Underside and inner shell of a baking press's moving head, above four hot punches. x is from the middle, y from the machine's front, z from the bench, head raised.

- Underside at z 521. A 12 mm aluminium plate, 296.5 mm wide from y 104 to 342, lies inside.
- Screws pass through plate and tray: M8 at x ±45 and ±120, y 315, into the hinge bar below (y 305 to 345); M5 at x ±143, y 202.5 and 282.5, into the two arms in front of that bar (y 180 to 305); and three M5 on a 20 mm radius over each punch.
- Punches at x ±75, y 128 and 265. Leads, a 16 mm thermal cut-out 15 mm to the right and a sensor 8 mm left, 14 mm back of each centre pass up. A 58 mm disc in each punch joint closes the opening.
- Handle: two M6 at x ±63, z 535 in front; cover screws M4 at x 0, ±118, z 536. Behind the front wall a 5 mm stainless doubler, 296 x 25 mm with its middle at z 536, spreads the handle's load and takes the cover screws' threads.
- Cover's inside: 302.6 mm wide, y 91.2 to 345, top z 555.8. Its skirt ends at z 528 in front and at the sides, at z 509 behind.
- Pressing load 1500 N passes through as compression. Steam, oil, 220 °C punches. 300 a year.

Clamped between a thick plate and the parts below, the tray only has to close the head against steam and stand up to wiping. It is 1.2 mm stainless 304, laser cut and folded, short walls first. The pressing load goes straight through the floor at the screws, so the floor does not bend.

Outside it is 301.6 mm wide, which leaves the cover 0.5 mm on each side. The four walls are 31 mm high and end 3.8 mm under the cover's top. The front one takes the handle and cover screws. Corners are folded open, with bend reliefs, and the cover's side skirts hide them only above z 528. The lowest 7 mm stay bare, with a 3.6 mm square relief at each corner of the floor, which left open would let steam and oil into the head. So all four corners are filled with food-grade silicone good for 250 °C, from the underside to 8 mm up, 1 mm past the skirts' edge, and wiped flush outside. This is done once doubler and plate are in, so that no silicone gets under the plate, and before the head goes on the hinge bar.

Over each punch one window joins two slots, 18 mm wide toward the cut-out and 12 mm toward the sensor. It reaches at most 24 mm from the punch's centre, so the 58 mm disc laps it by 5 mm or more. Screw holes have normal clearance: 5.5 mm for M5, 9 mm for M8.

The part in CadQuery (millimetres):

```python
"""Head tray."""

from math import atan2, cos, degrees, hypot, radians, sin
import cadquery as cq

SHEET = 1.2  # also the inside bend radius
TOWER_Y = 180
CLEAR = {3: 3.4, 4: 4.5, 5: 5.5, 6: 6.6, 8: 9}  # clearance holes
MOULDS = [(x, y) for y in (128, 265) for x in (-75, 75)]
PUNCH_BOLT_R = 20
PUNCH_CUT_OUT = (15, 0)
PUNCH_SENSOR = (-8, 14)
HEAD_Z, HEAD_H, HEAD_HALF, HEAD_Y = 521, 36, 152.5, 90
COVER_PLAY = 0.5  # at the tray's sides and back; its front lies against the cover
HANDLE_X = 63
HANDLE_Z = 535
DOUBLER_Z = 536
HEAD_BACK = 345
BAR_W = 40
BAR_Y = HEAD_BACK - BAR_W / 2
ARM_X = 145.5
ARM_L = HEAD_BACK - BAR_W - TOWER_Y
ARM_HOLES = [(-2.5, y) for y in (-40, 40)]  # from the arm's middle


def within(places, spots):
    return [(x + dx, y + dy) for x, y in places for dx, dy in spots]


def circle_of_three(radius, start):
    return [(radius * cos(radians(start + a)), radius * sin(radians(start + a))) for a in (0, 120, 240)]


PUNCH_BOLTS = circle_of_three(PUNCH_BOLT_R, 60)
HEAD_SCREW_X = (-118, 0, 118)
HEAD_SCREWS = [(x, DOUBLER_Z) for x in HEAD_SCREW_X]
HANDLE_SCREWS = [(x, HANDLE_Z) for x in (-HANDLE_X, HANDLE_X)]
HINGE_HOLES = [(x, -10) for x in (-120, -45, 45, 120)]  # from the bar's middle
HINGE_SCREWS = within([(0, BAR_Y)], HINGE_HOLES)
ARM_SCREWS = [(side * (ARM_X + x), TOWER_Y + ARM_L / 2 + y) for side in (-1, 1) for x, y in ARM_HOLES]
PUNCH_SCREWS = within(MOULDS, PUNCH_BOLTS)


def flange(length, height):
    """A flange that folds to +z from an edge along y; the sheet lies at -x, on z = 0."""
    return (
        cq.Workplane("XZ")
        .moveTo(-4 * SHEET, 0)
        .lineTo(-2 * SHEET, 0)
        .tangentArcPoint((0, 2 * SHEET), relative=False)
        .lineTo(0, height)
        .lineTo(-SHEET, height)
        .lineTo(-SHEET, 2 * SHEET)
        .tangentArcPoint((-2 * SHEET, SHEET), relative=False)
        .lineTo(-4 * SHEET, SHEET)
        .close()
        .extrude(length / 2, both=True)
    )


def tray(width, length, front, sides, back):
    """A tray on z = 0 with four walls of these heights and relieved, open corners."""
    corner, gap = 3 * SHEET, 0.5
    box = cq.Workplane("XY").box(width - 2 * corner, length - 2 * corner, SHEET, centered=(True, True, False))
    walls = [(0, width, length, sides, 0), (180, width, length, sides, 0), (90, length, width, back, SHEET + gap), (270, length, width, front, SHEET + gap)]
    for angle, across, along, height, inset in walls:
        upper = (
            cq.Workplane("XY")
            .box(SHEET, along - 2 * inset, height - corner, centered=(True, True, False))
            .translate((-SHEET / 2, 0, corner))
        )
        side = flange(along - 2 * corner, height).union(upper)
        box = box.union(side.translate((across / 2, 0, 0)).rotate((0, 0, 0), (0, 0, 1), angle))
    return box


# The open corners are filled with silicone at assembly, to 8 above the underside
front, back, wall = HEAD_Y + SHEET, HEAD_BACK - COVER_PLAY, HEAD_H - 5
shell = tray(2 * (HEAD_HALF - SHEET - COVER_PLAY), back - front, wall, wall, wall).translate((0, (front + back) / 2, HEAD_Z))

floor = cq.Workplane("XY", origin=(0, 0, HEAD_Z + SHEET))
front_face = cq.Workplane("XZ", origin=(0, front, 0))

# Room over each punch for its heater's leads, its cut-out and its sensor
for (x, y), width in ((PUNCH_CUT_OUT, 18), (PUNCH_SENSOR, 12)):
    shell = (
        shell.copyWorkplane(floor)
        .pushPoints(within(MOULDS, [(x / 2, y / 2)]))
        .slot2D(hypot(x, y) + width, width, degrees(atan2(y, x)))
        .cutBlind(-2 * SHEET)
    )

for places, d in ((PUNCH_SCREWS + ARM_SCREWS, CLEAR[5]), (HINGE_SCREWS, CLEAR[8])):
    shell = shell.copyWorkplane(floor).pushPoints(places).hole(d, 3)
for places, d in ((HANDLE_SCREWS, CLEAR[6]), (HEAD_SCREWS, CLEAR[4])):
    shell = shell.copyWorkplane(front_face).pushPoints(places).hole(d, 3)

result = shell
```
